Every arm of our drone ends in a position lamp. You are designing the transparent end piece that closes the arm and carries the lamp's circuit board.

Datum: the flat end face of the arm's clamp, distances outward positive. The clamp is 47 mm across outside, with a 40.15 mm bore that is free for 18 mm inward. Two M3 set screws enter the bore from opposite sides at -8 mm. The board is 32 mm across and 1.6 mm thick, with two 2.4 mm holes 23 mm apart for 2.2 mm tapping screws; its lit face should sit at +3 mm. Light has to spread, not form one bright spot.

Expect rain, sun, knocks in the van and -40 to 50 °C. The yearly number is 400.

It has to be clear and tough in the cold, so the material is polycarbonate. It must be a clear UV-stabilised grade, because plain polycarbonate yellows and turns brittle in the sun. At 400 a year a small two-part mould is worth having, because its polished faces give clear parts without handwork.

The mould parts at the clamp's face. Outward there is a 13 mm deep cup with a 2.5 mm front, and a 47 mm flange that covers the clamp's end. Inward a 13 mm spigot enters the bore. It tapers from 39.9 to 39.5 mm, which serves both as draft and as lead-in. The 3.1 mm cross hole for the set screws is drilled after moulding, so the mould needs no slides.

Two posts carry the board at +3 mm and have 1.7 mm holes for the tapping screws. On the front face, eight grooves and a ring, 0.7 mm deep, scatter the light. Six scallops run along the rim, and a flat foot reaches 39 mm from the axis on one side.

The part in CadQuery (millimetres):

```python
"""Lamp cap."""

import cadquery as cq

TUBE_D = 40
CLAMP_R = 23.5
LAMP_R = 21.5
LAMP_L = 13
LAMP_SPIGOT = 13
LAMP_WALL = 2.5
LAMP_BOARD_Z = 3
LAMP_POSTS = [(0, -11.5), (0, 11.5)]
LAMP_SCREW_Z = -8
LAMP_PEG_HOLE = 3.1
LAMP_RAYS, LAMP_RAY_R, LAMP_RING_R, LAMP_GROOVE = 8, (10.5, 17), 7, (2.4, 0.7)  # the star of prisms on its face


def window(x0, x1, y0, y1, radius):
    sketch = cq.Sketch().rect(x1 - x0, y1 - y0).vertices().fillet(radius)
    return cq.Workplane("XY", origin=((x0 + x1) / 2, (y0 + y1) / 2, 0)).placeSketch(sketch)


def turned(*profile):
    """A solid of revolution about z, from corners (r, z)."""
    return cq.Workplane("XZ").polyline(profile).close().revolve(360, (0, 0, 0), (0, 1, 0))


def level(z):
    return cq.Workplane("XY", origin=(0, 0, z))


def lamp_moulding():
    """z = 0 is the clamp's end and the mould's parting; the foot points to +x."""
    spigot, top, (wide, deep) = TUBE_D / 2 - 0.05, LAMP_L - LAMP_WALL, LAMP_GROOVE
    cap = turned(
        (17.6, -LAMP_SPIGOT),
        (spigot - 0.2, -LAMP_SPIGOT),
        (spigot, 0),
        (CLAMP_R, 0),
        (CLAMP_R - 0.1, 2.5),
        (LAMP_R, 2.5),
        (LAMP_R - 0.4, LAMP_L),
        (0, LAMP_L),
        (0, top),
        (17.2, top),
    )
    cap = cap.edges("%CIRCLE").edges(cq.selectors.RadiusNthSelector(0)).fillet(1)
    cap = cap.faces(">Z").edges().fillet(2)
    cap = cap.union(window(20.5, 39, -7, 7, 2).extrude(4, taper=1.5))

    flute = turned((0, 4.5), (2, 4.5), (2.3, LAMP_L), (0, LAMP_L)).val()
    cap = cap.cut(
        cq.Workplane("XY").polarArray(LAMP_R + 0.4, 30, 360, 6).eachpoint(lambda loc: flute.moved(loc), True)
    )

    cap = cap.cut(
        turned((LAMP_RING_R - wide / 2, LAMP_L), (LAMP_RING_R, LAMP_L - deep), (LAMP_RING_R + wide / 2, LAMP_L))
    )
    cap = (
        cap.copyWorkplane(level(LAMP_L))
        .polarArray(sum(LAMP_RAY_R) / 2, 0, 360, LAMP_RAYS)
        .slot2D(LAMP_RAY_R[1] - LAMP_RAY_R[0] + wide, wide)
        .cutBlind(-deep, taper=45)
    )

    post = turned((0, LAMP_BOARD_Z), (2.3, LAMP_BOARD_Z), (2.5, top + 0.5), (0, top + 0.5))
    for x, y in LAMP_POSTS:
        cap = cap.union(post.translate((x, y, 0)))
    return cap.cut(
        level(LAMP_BOARD_Z).pushPoints(LAMP_POSTS).circle(1.7 / 2).extrude(top - 0.5 - LAMP_BOARD_Z)
    )


# takes the tips of the clamp's two screws
peg_hole = cq.Workplane("XZ", origin=(0, 0, LAMP_SCREW_Z)).circle(LAMP_PEG_HOLE / 2).extrude(21, both=True)

result = lamp_moulding().cut(peg_hole)
```
